If a saddle overruns its travel, a rubber-like buffer has to catch it at each end of the beam. This part holds the buffer.
- The beam's face, z = 0, has two M8 threads 30 mm apart, across the direction of travel.
- The buffer is 20 mm in diameter and has an M6 stud 12 mm long. Its axis lies 18 mm above the beam, midway between the threads, along the travel.
- Folds of a bellows slide past at z = 33 mm.
- 310 kg arrives at 0.33 m/s with the motor still pushing 3.9 kN. Stopped within 10 mm, that peaks at about 11 kN.
- Damp, behind the bellows.
- Needed: 120 a year.

A solid block is the simplest thing that takes 11 kN so close to the beam. It is sawn from S235 flat bar to 48 x 20 mm and 30 mm high, which leaves 3 mm below the bellows. The M8 heads are sunk 1 mm under the top, so no fold can catch on them.

The blow acts 18 mm up and tips the block over its edge, 10 mm from the screws. That pulls each screw with about 10 kN, within reach of an M8. Friction won't hold all of 11 kN, so the block may shift by its hole clearance and load the screws in shear, at about 150 MPa.

The buffer's M6 thread goes right through the 20 mm, so there is no blind hole to tap. Drilling and counterboring are done on the mill, and zinc plating keeps rust off.

The model, in build123d:

```python
"""Beam stop."""

from build123d import *

UP = (0, 0, 1)
BACK = (0, 1, 0)
SIDES = (-1, 1)
CLEAR = {3: 3.4, 4: 4.5, 5: 5.5, 6: 6.6, 8: 9, 10: 11, 12: 13.5, 16: 17.5}
COUNTERBORE = {5: 10, 6: 11, 8: 15, 10: 18}
STOP_W = 48
STOP_T = 20
STOP_BOLT = 15
BEAM_STOP_H, BEAM_BUFFER_Z = 30, 18  # low enough for the pleats


def facing(way, points):
    """A place at each point, with its z axis along way."""
    return [Plane(p, z_dir=way).location for p in points]


def block(x0, x1, y0, y1, z0, z1, mode=Mode.ADD):
    with Locations(((x0 + x1) / 2, (y0 + y1) / 2, (z0 + z1) / 2)):
        Box(abs(x1 - x0), abs(y1 - y0), abs(z1 - z0), mode=mode)


def sink(profile, way, points):
    """Holes of a turned profile (radius, depth), entered from way."""
    outline = [(0, 0, 0), *((r, 0, -depth) for r, depth in profile)]
    outline += [(0, 0, outline[-1][2])] * (outline[-1][0] > 0)
    with Locations(*facing(way, points)):
        add(Solid.revolve(Face(Wire.make_polygon(outline)), 360, Axis.Z), mode=Mode.SUBTRACT)


def drill(d, depth, way, points):
    sink([(d / 2, 0), (d / 2, depth)], way, points)


def counterbore(m, depth, way, points):
    """For a cap screw, whose head lies 1 below the face."""
    sink([(COUNTERBORE[m] / 2, 0), (COUNTERBORE[m] / 2, m + 1), (CLEAR[m] / 2, m + 1), (CLEAR[m] / 2, depth)], way, points)


height = BEAM_STOP_H
buffer_z = BEAM_BUFFER_Z

with BuildPart() as stop:
    block(-STOP_W / 2, STOP_W / 2, -STOP_T / 2, STOP_T / 2, 0, height)
    counterbore(8, height, UP, [(s * STOP_BOLT, 0, height) for s in SIDES])
    drill(6, STOP_T, BACK, [(0, STOP_T / 2, buffer_z)])

result = stop.part
```
